Design the front wall of a suction nozzle that travels over bare concrete, letting dust and 10 mm crumbs in while keeping the air fast. Heights are from the floor and widths from the nozzle's middle: the wall hangs on the front edge of a plate 620 mm wide, which lies from 14 to 24 mm up and has M4 threads 19 mm up at 23, 95, 215 and 287 mm to each side. A clamping strip covers it from 14 to 26 mm. Behind it 3 m³/min is drawn off; the channel's two ends are open too, 16 × 14 mm each, and the air should enter everywhere at about 15 m/s. It will strike lips and rubble. Twenty a year, plus spares.

It has to give way when it hits something, so it is natural rubber, cut flat from 3 mm sheet; a moulded lip would need a tool for twenty pieces.

At 15 m/s, 0.05 m³/s needs about 3,300 mm² of opening. The ends give 448 mm². I hold the lip 1 mm off the floor, so that air scours fine dust from under it, which adds 460 mm² between the gates. The rest goes to gates 14 mm high, up to the plate's underside: eight of 16 mm spread over the width and one of 32 mm in the middle, 2,240 mm² together. The total of 3,150 mm² gives 16 m/s.

A 10 mm crumb passes every gate. The gates' upper corners have a 2 mm radius, so that tears do not start there. The sheet reaches 30 mm up, above the strip, and its eight 4.5 mm holes match the threads.

The part in CadQuery (millimetres):

```python
"""Front skirt. Its lip stands clear of the floor, so that the air scours the dust from under it; its gates let the coarse dirt in. Drawn lying flat: y is the height from the floor, and z the sheet's thickness."""

import cadquery as cq

SIDES = (1, -1)  # left, right
CLEAR = {3: 3.4, 4: 4.5, 5: 5.5, 6: 6.6, 8: 9}  # ISO 273 clearance holes
NOZZLE_HALF = 310
NOZZLE_LIP = 14
NOZZLE_T = 10
SPIGOT_X = NOZZLE_HALF / 2
GATES, GATE_W, MIDDLE_GATE_W, FRONT_LIP_GAP = 8, 16, 32, 1
SKIRT_T = 3
SKIRT_TOP = 30
STRIP_Z = NOZZLE_LIP + NOZZLE_T / 2
FRONT_SCREW_U = (60, 132)


def panel(u0, u1, v0, v1, radius):
    return (
        cq.Workplane("XY", origin=(u0, v0, 0))
        .box(u1 - u0, v1 - v0, SKIRT_T, centered=False)
        .edges("|Z")
        .fillet(radius)
    )


FRONT_SCREW_X = [s * SPIGOT_X + k * u for s in SIDES for k in SIDES for u in FRONT_SCREW_U]

gates = [((2 * k + 1 - GATES) * NOZZLE_HALF / GATES, GATE_W) for k in range(GATES)] + [(0, MIDDLE_GATE_W)]
skirt = (
    panel(-NOZZLE_HALF, NOZZLE_HALF, FRONT_LIP_GAP, SKIRT_TOP, 1)
    .faces(">Z")
    .workplane(origin=(0, 0, SKIRT_T))
    .pushPoints([(x, STRIP_Z) for x in FRONT_SCREW_X])
    .hole(CLEAR[4])
)
for x, width in gates:
    skirt = skirt.cut(panel(x - width / 2, x + width / 2, -5, NOZZLE_LIP, 2))

result = skirt
```
